An air cylinder's piston runs in a 40 mm bore and is built from two equal pieces, back to back on a 12 mm rod stub. Design that piece. From the joint plane its outer face lies at 19, where a 20 mm part clamps it with 5 kN.

Between them the pair must hold a brittle magnet ring, 37 x 25 x 5, under a wear ring of 37.1 bore, 39.9 outside and 10 long, and a 12 x 1.5 O-ring that seals the rod at the joint. Each piece also carries a 40 x 32 x 4 U-cup and a rubber bumper, 3.5 thick and 1.5 proud of the outer face, with a 22 bore narrowed to 21 over its first 1 mm. Trapped air reaches about 14 bar. We need 40,000 a year.

Two pieces let a rigid magnet ring go in from the side, which a closed groove wouldn't allow. Both are the same part, turned from 6061-T6 bar with bore and grooves in one chucking.

The hubs, 24.9 in diameter, meet metal to metal. The pocket left for the magnet is 5.1 long, so the 5 kN clamp passes the 5 mm ring by. A 1.5 chamfer on each hub forms a V that presses the O-ring onto the rod. Next to the magnet a 37.1 step continues the wear ring's seat, 10.25 long over the pair.

The body is 39.2, so metal stays at least 0.35 off the bore, even when the wear ring touches it. The U-cup's groove is 32 in diameter and 4.5 wide, starting 7 from the joint. At the outer face a 22 boss, 2 high, with a 21 groove at its root, takes the bumper.

CAD program (build123d, mm):

```python
"""Piston half."""

from build123d import *

BORE, STROKE = 40, 100
BODY_L = 105 + STROKE  # between the mounting faces
CAP_L = 27
SPIGOT_L = 5
LEAD_IN = 0.5
BARREL_L = BODY_L - 2 * CAP_L
BUMPER_BORE = 22
BUMPER_L = 3.5
BUMPER_PROUD = 1.5
BUMPER_BEAD_D = 21
BUMPER_BEAD_L = 1
HALF_L = (BARREL_L - STROKE) / 2 - SPIGOT_L - BUMPER_PROUD
PISTON_D = 39.2
CUP_GROOVE_D = 32
CUP_GROOVE_W = 4.5
CUP_GROOVE_Z = 7
MAGNET_D, MAGNET_BORE, MAGNET_L, GLUE_GAP = 37, 25, 5, 0.1
WEAR_L = 10
WEAR_ROOM = 0.25
WEAR_BORE = MAGNET_D + GLUE_GAP  # halves and magnet make one seat under the wear ring
MAGNET_SEAT_Z, WEAR_SEAT_Z = (MAGNET_L + GLUE_GAP) / 2, (WEAR_L + WEAR_ROOM) / 2
HUB_D, HUB_CHAMFER = MAGNET_BORE - GLUE_GAP, 1.5  # the halves' chamfers form a V that squeezes an O-ring 12 x 1.5 onto the rod
STUB_D = 12
CHAMFER = 0.3
BUMPER_Z = HALF_L + BUMPER_PROUD - BUMPER_L
PISTON_FACE = ((BUMPER_BORE - 2 * CHAMFER, HALF_L), (BUMPER_BORE, HALF_L - CHAMFER), (BUMPER_BORE, BUMPER_Z),
               (PISTON_D - 2 * LEAD_IN, BUMPER_Z), (PISTON_D, BUMPER_Z - LEAD_IN))


def section(*points):
    """Half the section of a round piece, from (diameter, z) points."""
    with BuildSketch(Plane.XZ) as half:
        with BuildLine():
            Polyline([(d / 2, z) for d, z in points], close=True)
        make_face()
    return half.sketch


def band(inner, outer, z, length):
    """Half the section of a ring or groove."""
    return section((inner, z), (outer, z), (outer, z + length), (inner, z + length))


with BuildPart() as half:
    revolve(section((STUB_D + 2 * HUB_CHAMFER, 0), (HUB_D, 0), (HUB_D, MAGNET_SEAT_Z), (WEAR_BORE, MAGNET_SEAT_Z), (WEAR_BORE, WEAR_SEAT_Z), (PISTON_D, WEAR_SEAT_Z),
                    *reversed(PISTON_FACE), (STUB_D, HALF_L), (STUB_D, HUB_CHAMFER)), Axis.Z)
    revolve(band(CUP_GROOVE_D, BORE, CUP_GROOVE_Z, CUP_GROOVE_W), Axis.Z, mode=Mode.SUBTRACT)
    revolve(band(BUMPER_BEAD_D, BORE, BUMPER_Z, BUMPER_BEAD_L), Axis.Z, mode=Mode.SUBTRACT)

result = half.part
```
